Each petal of a kinetic toy flower turns round its own length. This piece is the white arm that rises from the petal's collar and carries its large blade. Datum: the centre of the collar's top face; z outward along the petal's axis, y to the flower's front.

- Collar: a hole of 3.9 mm, 5.7 deep, at x = 2.1. The half x > 0 of the top face, 6.3 mm in radius, is free for a foot.
- Small blade: its foot fills x < 0. Its key, 2.9 mm wide at x = 0 and 1.2 at x = 2.2, comes down over this foot from z = 1.8 to 0.6.
- Large blade: lies at y > 5, with a slot 5 × 1.8 mm, 3 deep, opening at y = 5. Centre x = 10.9, z = 27.2; the slot leans 19 degrees from z toward x.
- Room: a cone of 18 degrees half angle, apex at z = -28.3. The neighbouring petals turn just outside it.
- Load: up to 1.2 N on the blade, 60 mm out, when a child holds it.
- Pushed together by hand; 250,000 a year.

The arm has to be light, curved and cheap in large numbers, so it is moulded in ABS. I cut it from a cone whose apex lies 9 mm further out than that of the room. It then keeps 9 × sin 18° = 2.8 mm from the neighbours' boundary at any angle.

The shell is 1.9 mm thick at the rim, with a field sunk to 1.05 mm (2 and 1.1 mm square to the petal's axis), which saves weight and keeps the edge stiff. It saves no cooling time, which the solid peg sets. The outline's edges are drafted for a mould that opens along x.

The foot is a half disc 1.8 mm high with a ribbed peg of 3.9 mm. A notch in it takes the small blade's key, which then also holds the arm down. At the top a flat face meets the blade at y = 5, and a ribbed tongue 2.9 mm long fills the slot; being oblong, it keeps the blade from turning.

A held blade bends the peg with 72 N mm, or 12 MPa. The thin shell above is weaker, and needs a test.

The model, in CadQuery:

```python
"""Arm right. z = 0 is the apex of the petal's room; the collar's top face, the brief's datum, lies at z = 28.3."""

import cadquery as cq
from math import cos, dist, radians, sin, tan

DRAFT = 1.0                 # degrees, on walls over 3 high
SEAT_DRAFT = 0.6            # degrees, on faces that seat or grip
GRIP = 0.05                 # interference of push fits, plastic in plastic
CRUSH = 0.2                 # the same over their crush ribs, which take up the moulding's scatter
LEAD = 0.3                  # lead-in chamfer
PETALS = 10
BEVEL_CONE = 180 / PETALS
CONE_APEX, SPREAD = 9, tan(radians(BEVEL_CONE))
COLLAR_TOP, ROOT_T = 28.3, 1.8
ARM_PEG_D = 3.9
ARM_PEG_X = 2.1
ROOT_PEG_L, ROOT_KEY_T = 5.4, 1.2
RIM_T, WEB_T = 2, 1.1
SEAM_Y = 5
SEAM_BLOCK = [(7.3, 50.8), (15, 48.4), (19, 59.8), (10.2, 59.4)]
TAB_AT, TAB_LEAN, TAB_W, TAB_T, TAB_L = (10.9, 55.5), 19, 5, 1.8, 3
ARM_EDGE = [[(-66, 27), (-64, 31), (-57, 37.4), (-39, 45.5), (-20, 54), (-3, 60), (16, 63.7), (28, 65)],
            [(52, 45), (34, 43), (19, 40.6), (11, 37), (20, 32.6), (46, 29.8), (62, 27)]]
ARM_FIELD = [(-26, 32), (-37, 38), (-24, 45.5), (-9, 53), (2, 56.6), (5, 52), (4, 45), (-5, 39), (-5, 34)]
ROOT_KEY = [(0, -1.45), (2.2, -0.6), (2.2, 0.6), (0, 1.45)]


def polar(r, angle):
    return r * cos(radians(angle)), r * sin(radians(angle))


def spin(points, origin=(0, 0, 0)):
    """Revolves a profile of (radius, height) about the vertical through a point."""
    return cq.Workplane("XZ", origin=origin).polyline(points).close().revolve(360, (0, 0, 0), (0, 1, 0))


def peg(d, length, origin, root=0.3, draft=0):
    """A pin with a lead-in, hanging down from a point."""
    tip = d / 2 - length * tan(radians(draft))
    return spin([(0, root), (d / 2, root), (tip, LEAD - length), (tip - LEAD, -length), (0, -length)], origin)


def ribs(plane, length, walls, draft=0):
    """Crush ribs along the normal of a plane, which run out toward their far end.
    Each wall is (x, y, angle): a point of the face that the rib presses, and the way into that face."""
    crest = [(CRUSH / 2, 0), (CRUSH / 2 - 0.4, 0.4), (CRUSH / 2 - 0.4, -0.4)]
    sections = [cq.Wire.makePolygon([(x + shift, y, z) for x, y in crest], close=True)
                for shift, z in ((0, 0), (0, length - 0.5), (-0.25, length - 0.15))]
    rib = cq.Solid.makeLoft(sections, True)
    return cq.Workplane().newObject([
        rib.moved(cq.Location(plane) * cq.Location((x, y, 0), (0, 0, 1), angle) * cq.Location((0, 0, 0), (0, 1, 0), -draft))
        for x, y, angle in walls])


def round_walls(d, count=4, turn=0):
    return [(*polar(d / 2, turn + 360 * k / count), turn + 360 * k / count) for k in range(count)]


def flat_walls(h, along_w):
    """Places on the long sides of a hole of height h."""
    return [(x, side * h / 2, side * 90) for x in along_w for side in (1, -1)]


def cone_r(z):
    return (z - CONE_APEX) * SPREAD


def cone(wall=0, start=COLLAR_TOP, end=110):
    return spin([(0, start), (cone_r(start) - wall, start), (cone_r(end) - wall, end), (0, end)])


def fan(runs, eye, lean, behind):
    """Cuts an outline out of the cone along rays that close in behind it, which gives its edge draft.
    eye, lean: the outline's middle line; behind: where the rays meet, across and along it."""
    c, s = polar(1, lean)

    def seen(a, z, height):
        depth, across = polar(cone_r(z), a)
        y, z = across - eye[0], z - eye[1]
        u = (y * c - z * s) * (height + behind[0]) / (depth + behind[0])
        v = (y * s + z * c) * (height + behind[1]) / (depth + behind[1])
        return u * c + v * s + eye[0], v * c - u * s + eye[1]

    wires = []
    for height in (-1, 30):
        outline = cq.Workplane("YZ", origin=(height, 0, 0))
        for i, run in enumerate(runs):
            steps = [0]
            for a, b in zip(run, run[1:]):
                steps.append(steps[-1] + dist(seen(*a, 15), seen(*b, 15)))
            points = [seen(*p, height) for p in run]
            if i:
                outline = outline.lineTo(*points[0])
            outline = outline.spline(points, parameters=steps)
        wires.append(outline.close().val())
    return cq.Workplane(obj=cq.Solid.makeLoft(wires, True))


def field(points, wall):
    """The sunk field inside a rim, as a prism along the pull."""
    flat = [(polar(cone_r(z) - wall, a)[1], z) for a, z in points]
    return cq.Workplane("YZ").spline(flat, periodic=True, makeWire=True).extrude(30)


# the arm's drafted face
SEAM = cq.Plane(
    origin=(0, SEAM_Y + SEAM_BLOCK[0][0] * tan(radians(SEAT_DRAFT)), 0),
    xDir=(cos(radians(SEAT_DRAFT)), -sin(radians(SEAT_DRAFT)), 0),
    normal=(-sin(radians(SEAT_DRAFT)), -cos(radians(SEAT_DRAFT)), 0),
)
TAB = cq.Plane(
    origin=(TAB_AT[0], SEAM_Y, TAB_AT[1]),
    xDir=(sin(radians(TAB_LEAN)), 0, cos(radians(TAB_LEAN))),
    normal=(0, 1, 0),
)


def tab():
    """A plug that stands on the seam, with a lead-in at its end."""
    length, width = TAB_W + GRIP, TAB_T + GRIP
    edge = TAB_L - 0.1 - LEAD
    inset = LEAD * tan(radians(40))
    stem = cq.Workplane(TAB).workplane(offset=-0.5).slot2D(length, width).extrude(edge + 0.5)
    end = (
        cq.Workplane(TAB).workplane(offset=edge)
        .slot2D(length, width)
        .workplane(offset=LEAD)
        .slot2D(length - 2 * inset, width - 2 * inset)
        .loft(ruled=True)
    )
    return stem.union(end)


def root(side, height=ROOT_T):
    """The half-round foot that an arm or a small blade stands on."""
    rise = 8 * tan(radians(DRAFT))
    return (
        cq.Workplane("XZ")
        .polyline([(0, COLLAR_TOP), (side * 8, COLLAR_TOP), (side * 8, COLLAR_TOP + height + rise), (0, COLLAR_TOP + height)])
        .close()
        .extrude(8, both=True)
    )


def make_arm_right():
    floor = COLLAR_TOP + ROOT_T
    seam_block = cq.Workplane(SEAM).workplane(offset=-1).polyline(SEAM_BLOCK).close().extrude(2.8)
    room = (
        cone(WEB_T, floor)
        .intersect(field(ARM_FIELD, RIM_T))
        .union(cone(RIM_T, floor))
        .cut(root(1))
        .cut(seam_block)
    )
    outline = fan(ARM_EDGE, (-0.6, 42), 11, (5, 80)).union(root(1)).cut(root(-1, 3))

    beyond_seam = cq.Workplane(SEAM).workplane(offset=-15).moveTo(15, 54).rect(30, 32).extrude(15)
    relief = (
        cq.Workplane("XZ")
        .polyline([(ARM_PEG_X + 0.5, COLLAR_TOP), (8, COLLAR_TOP), (8, COLLAR_TOP + 0.07)])
        .close()
        .extrude(8, both=True)
    )
    peg_at = (ARM_PEG_X, 0, COLLAR_TOP)
    peg_plane = cq.Plane(origin=peg_at, xDir=(1, 0, 0), normal=(0, 0, -1))
    key = (
        cq.Workplane("XY", origin=(0, 0, floor - ROOT_KEY_T - 0.05))
        .polyline([(x * 1.04, y * 1.1) for x, y in ROOT_KEY])
        .close()
        .extrude(ROOT_KEY_T + 0.15)
    )
    return (
        cone()
        .intersect(outline)
        .cut(room)
        .cut(beyond_seam)
        .cut(relief)
        .union(tab())
        .union(ribs(TAB, TAB_L - LEAD, flat_walls(TAB_T, [-1.3, 1.3])))
        .union(peg(ARM_PEG_D + GRIP, ROOT_PEG_L, peg_at, draft=SEAT_DRAFT))
        .union(ribs(peg_plane, ROOT_PEG_L, round_walls(ARM_PEG_D, turn=45), SEAT_DRAFT))
        .cut(key)
    )


result = make_arm_right()
```
